On a wheeled lift, a U-shaped prop of 12.7 mm rod swings down to the floor to stop the lift rolling, and this piece hangs the prop on its M6 pivot screw. From the pivot axis, with the prop down, the axis of the rod's level crown lies 16 mm outward and 16.5 mm below, and the hub's upright face is 10.8 mm inward. The prop must swing up and outward freely and come to rest against the hub after 114 degrees; it pushes up with about 600 N in use, and 2,400 are wanted yearly.

The piece is both a hanger and a stop, so its outline does the work. It is laser-cut from 4.76 mm S355 plate, welded to the rod and powder-coated with it.

The lower edge lies 10.15 mm below the pivot, on top of the rod. It is 27 mm long before its corners are rounded, so it overhangs the rod on both sides and leaves room for the weld.

The corners decide the swing. The upper inner one reaches 9.4 mm from the pivot and passes the hub at 10.8 mm. The upper outer one meets the hub at 114 degrees, with a point 12.5 mm from the pivot. No separate stop is needed.

The 6.2 mm hole fits the M6 screw closely, with a bearing stress of 600 / (6 x 4.76) = 21 MPa.

The part in CadQuery (millimetres):

```python
"""Backstop ear."""

import cadquery as cq

T_LUG = 4.76
BACKSTOP_D = 12.7
BACKSTOP_X = -93
BACKSTOP_Z = 70.5
BACKSTOP_PIVOT = (-77, 87)

x, crown = BACKSTOP_X - BACKSTOP_PIVOT[0], BACKSTOP_Z + BACKSTOP_D / 2 - BACKSTOP_PIVOT[1]
corners = [(x - 8, crown), (3, crown), (7.5, -4), (7.5, 7.5), (-10, 7.5), (x - 8, -3)]

result = (
    cq.Workplane("XY")
    .polyline(corners)
    .close()
    .extrude(T_LUG)
    .edges("|Z")
    .fillet(3)
    .faces(">Z")
    .workplane(origin=(0, 0, 0))
    .hole(6.2)
)
```
